This rotor body carries the magnets of a flooded thruster motor round its stator and drives the propeller with up to 0.7 N m at 3,500 rpm, in sea water; 48 a year. Measured along the shaft from the motor's seat, fixed parts end at 5 mm and the magnet ring, 33.95 mm outside and 29 mm inside, lies from 6.5 to 28.5 mm; a thrust washer of 12 mm diameter bears at 31.85 mm with 47 N, and a 5.97 mm shaft comes through with a clip groove that starts at 40.85 mm. The propeller is a cup of 37.6 mm bore with its floor at 36.85 mm, a 12.6 mm hole in the middle, three M3 screws at radius 12 that reach 4.5 mm below the floor, and three 4 mm water holes midway between them.

Magnet seat, shaft seat and outside are turned in one chucking, so the ring runs true round the stator. The material is 6061-T6, hard-anodised for sea water.

- **Skirt:** 34 mm bore, 37 mm outside. The 1.5 mm wall fits between ring and propeller. It starts at 6 mm, 1 mm above the fixed parts.
- **Shoulder:** at 28.5 mm the bore narrows to 31 mm, and the ring is bonded in against this step.
- **Web:** 5 mm thick, for 4.5 mm of M3 thread. At peak torque each screw carries 700 / (3 x 12) = 19 N.
- **Boss:** 12 mm across and 4 mm high. It lengthens the shaft's bond to 9 mm and ends at the clip.
- **Water holes:** three of 4 mm line up with the propeller's, so water reaches the bearings.

CAD program (build123d, mm):

```python
"""Rotor bell."""

import math
from build123d import *

HUB_ANGLES = (60, 180, 300)
CARRIER_END = 29
STATOR_Z = 6.5
STATOR_L = 22
BUSH_BORE = 6
BUSH_FLANGE_T = 1
THRUST_T, END_FLOAT = 1.6, 0.25
BELL_D, BELL_BORE, BELL_RELIEF_D, BELL_Z, BELL_WEB, BELL_BOSS = 37, 34, 31, 6, 5, (12, 4)
BELL_FLOOR = CARRIER_END + BUSH_FLANGE_T + END_FLOAT + THRUST_T
BELL_TOP = BELL_FLOOR + BELL_WEB
BOSS_TOP = BELL_TOP + BELL_BOSS[1]
BLADE_ANGLES = (0, 120, 240)
PROP_SCREW_R = 12
FLUSH_D = 4
DOWN = (Align.CENTER, Align.CENTER, Align.MAX)


def polar(r, angle):
    return r * math.cos(math.radians(angle)), r * math.sin(math.radians(angle))


def drilled(d, depth):
    Cylinder(d / 2, depth, align=DOWN, mode=Mode.SUBTRACT)


def section(points, plane=Plane.XZ):
    with BuildSketch(plane) as outline:
        Polygon(*points, align=None)
    return outline.sketch.faces()[0]


outer, bore, relief, boss, shaft = BELL_D / 2, BELL_BORE / 2, BELL_RELIEF_D / 2, BELL_BOSS[0] / 2, BUSH_BORE / 2
with BuildPart() as bell:
    revolve(section([(bore + 0.3, BELL_Z), (outer, BELL_Z), (outer, BELL_TOP - 0.5), (outer - 0.5, BELL_TOP), (boss, BELL_TOP), (boss, BOSS_TOP - 0.5), (boss - 0.5, BOSS_TOP), (shaft, BOSS_TOP),
                     (shaft, BELL_FLOOR + 0.3), (shaft + 0.3, BELL_FLOOR), (relief, BELL_FLOOR), (relief, STATOR_Z + STATOR_L), (bore, STATOR_Z + STATOR_L), (bore, BELL_Z + 0.3)]), Axis.Z)
    for angles, d in ((BLADE_ANGLES, 3), (HUB_ANGLES, FLUSH_D)):
        with Locations([(*polar(PROP_SCREW_R, a), BELL_TOP) for a in angles]):
            drilled(d, BELL_WEB)

result = bell.part
```
